- The face of a toy robot's head. Eyes and mouth shine through it; nothing else may.
- Datum: x across, y up from the head's middle, z forward.
- Head shell: opening about 81.4 square at z 34, its top and bottom bowed outward by 0.8, corner radius 17, widening 1.2° a side forward. Its front edge follows a surface of radius 250, curved from top to bottom, with its crown at z 39. A bulkhead faces forward at z 21.8, with 2.6 holes at (±19.5, ±32) for screws from behind.
- Light guide: plate with its front at z 36; eyes 26 across at (±20, 9); smile 2.3 wide, on a 140° arc of radius 9.7 below (0, -15). Both come out flush with the face. The plate reaches down to y -28 and is 28 wide there. Behind it a black baffle, whose round middles of 20 fill the eyes' centres, stands on the lamps' board with 0.05 of play. The panel must hold the plate back.
- Touched and pushed by children; no fasteners in view.
- 100,000 a year.

Black ABS blocks the light by itself, so the panel needs no paint or printed mask, only openings. It is moulded 1.5 thick to the 250 radius, and its outline of 81.2 leaves 0.1 to 0.2 to the shell all round.

The eye openings are 26.4 and the smile is 2.6 wide, 0.15 to 0.2 larger a side than the light guide. The guide and the eyes' dark middles fill them flush.

Four bosses of 4.6 run back to the bulkhead at z 21.8, in line with its holes. The screws come from behind, so no screw shows in front, and a push near a boss goes straight down it. But the bosses' walls are 1.7 at the root, on a skin of 1.5, where 0.9 is the rule, so on a plain back each would show as a shallow sink in the black front. The back therefore has a ring 0.4 deep and 1 wide round each boss, which leaves 1.1 of skin, and the front has a fine grain, etched in the mould, to hide what is left.

Three short ribs, one between the eyes and two above the mouth's ends, end at z 36 and keep the guide's plate back. They don't clamp it: the bosses stop on the bulkhead while 0.05 of play is left behind the guide. A push in the middle of the face takes up that play and goes through ribs, guide and baffle to the lamps' board. Solid posts 2.5 thick, on the same skin of 1.5, would show as sinks too, so each rib is 0.9 thick at its root and 5 long.

At the plate's lower edge, y -28, the back of a face 1.5 thick would lie at z 35.92, 0.08 into the plate. So the back is sunk by 0.3 there, from y -25 to -29 and 30 wide, which leaves 0.2 of air in front of the plate and 1.2 of skin. The recess starts above the mouth's lower edge, at y -26, so that no sliver stands between the two.

The model, in build123d, with the grain as a comment:

```python
"""Face panel."""

from math import radians, tan
from build123d import *

WALL = 1.5
DRAFT, RIB_DRAFT = 1, 0.6
PILOT = 1.8
BOSS_D = 4.6
HEAD_W = 83
HEAD_H = 83
HEAD_CORNER = 18
HEAD_CROWN = 0.8
HEAD_TAPER = 1.2
FACE_Z, FACE_R, FACE_RIM = 39, 250, 1.6
EYE = (20, 9)
EYE_R = 13.2
SMILE_Y, SMILE_R, SMILE_W, SMILE_ARC = -15, 9.7, 2.6, 140
BULKHEAD_Z = 20.5
FACE_SCREW = (19.5, 32)
DIFFUSER_Z = 36
SHEET = 1.3


def both(x, *rest):
    return [(x, *rest), (-x, *rest)]


def outline(points, r=0):
    with BuildSketch() as sketch:
        with BuildLine():
            Polyline(*points, close=True)
        make_face()
        if r:
            fillet(sketch.vertices(), r)
    return sketch.face()


def block(x0, x1, y0, y1):
    return outline([(x0, y0), (x1, y0), (x1, y1), (x0, y1)])


def drafted(face, z0, z1, edge=0, draft=DRAFT):
    """The face at z0, raised or sunk to z1. It narrows by the draft on the way, and its far edge may be rounded."""
    face = face if face.normal_at().Z > 0 else -face
    solid = Solid.extrude_taper(face, (0, 0, abs(z1 - z0)), draft) if draft else Solid.extrude(face, (0, 0, abs(z1 - z0)))
    if edge > 0.2:
        solid = solid.fillet(edge, max(solid.faces(), key=lambda f: abs(f.center().Z)).edges())
    return Pos(0, 0, z0) * (solid if (z1 > z0) == (solid.center().Z > 0) else solid.mirror(Plane.XY))


def post(at, d, root, tip, draft=RIB_DRAFT):
    """A boss, pin or cored hole along z, of diameter d at its tip."""
    plane = Plane((*at, root), z_dir=(0, 0, 1 if tip > root else -1))
    if not draft:
        return Solid.make_cylinder(d / 2, abs(tip - root), plane)
    return Solid.make_cone(d / 2 + abs(tip - root) * tan(radians(draft)), d / 2, abs(tip - root), plane)


def turned(points, at=(0, 0)):
    """A half section of (radius, z), revolved about z."""
    with BuildPart() as body:
        with BuildSketch(Plane.XZ):
            add(outline(points))
        revolve(axis=Axis.Z)
    return Pos(*at) * body.solid()


def bore(at, d, z0, z1):
    return post(at, d, z0, z1, draft=0)


def pilot(at, mouth, floor, d=PILOT):
    """The cored hole of a screw boss, with its lead-in."""
    step, end = 0.3 if floor > mouth else -0.3, d / 2 - abs(floor - mouth) * tan(radians(RIB_DRAFT))
    return turned([(0, mouth - step), (d / 2 + 0.3, mouth - step), (d / 2 + 0.3, mouth), (d / 2, mouth + step), (end, floor), (0, floor)], at)


def head_face(inset=0):
    """The head's section at z 0, less the inset."""
    x, y = HEAD_W / 2 - inset, HEAD_H / 2 - inset
    with BuildSketch() as sketch:
        with BuildLine():
            for s in (1, -1):
                ThreePointArc((-x, s * (y - HEAD_CROWN)), (0, s * y), (x, s * (y - HEAD_CROWN)))
                Line((s * x, HEAD_CROWN - y), (s * x, y - HEAD_CROWN))
        make_face()
        fillet(sketch.vertices(), HEAD_CORNER - inset)
    return sketch.face()


def face_curve(inset=0):
    """All that lies behind the face's convex surface."""
    return Solid.make_cylinder(FACE_R - inset, 200, Plane((-100, 0, FACE_Z - FACE_R), x_dir=(0, 0, -1), z_dir=(1, 0, 0)))


def smile_face(grow=0):
    with BuildSketch() as sketch:
        SlotArc(Edge.make_circle(SMILE_R, Plane((0, SMILE_Y, 0)), 270 - SMILE_ARC / 2, 270 + SMILE_ARC / 2), SMILE_W + 2 * grow)
    return sketch.face()


FACE_SCREWS = both(*FACE_SCREW) + both(FACE_SCREW[0], -FACE_SCREW[1])
BULKHEAD_FRONT = BULKHEAD_Z + SHEET
EYES = both(*EYE)

with BuildPart() as panel:
    add(drafted(head_face(FACE_RIM - FACE_Z * tan(radians(HEAD_TAPER)) + 0.1), FACE_Z - 8, FACE_Z + 1, draft=0))
    add(face_curve(), mode=Mode.INTERSECT)  # the front, which has a fine grain from the mould
    add(face_curve(WALL), mode=Mode.SUBTRACT)
    add([post(at, BOSS_D + 2.3, DIFFUSER_Z - 2, FACE_Z) & face_curve(WALL - 0.4) for at in FACE_SCREWS], mode=Mode.SUBTRACT)  # rings round the bosses, against sinks
    add(drafted(block(-15, 15, -29, -25), DIFFUSER_Z - 1, FACE_Z) & face_curve(WALL - 0.3), mode=Mode.SUBTRACT)  # room for the diffuser's lower edge
    add([post(at, BOSS_D, FACE_Z - 2.7, BULKHEAD_FRONT) for at in FACE_SCREWS])
    add([drafted(block(x - 2.5, x + 2.5, y - 0.45, y + 0.45), FACE_Z - 1.2, DIFFUSER_Z, draft=RIB_DRAFT) for x, y in ((0, 17), *both(10, -10))])  # they bear on the diffuser
    add([pilot(at, BULKHEAD_FRONT, FACE_Z - 4) for at in FACE_SCREWS], mode=Mode.SUBTRACT)
    add([bore(at, 2 * EYE_R, DIFFUSER_Z - 1, FACE_Z) for at in EYES] + [drafted(smile_face(), DIFFUSER_Z - 1, FACE_Z, draft=0)], mode=Mode.SUBTRACT)

result = panel.part
```
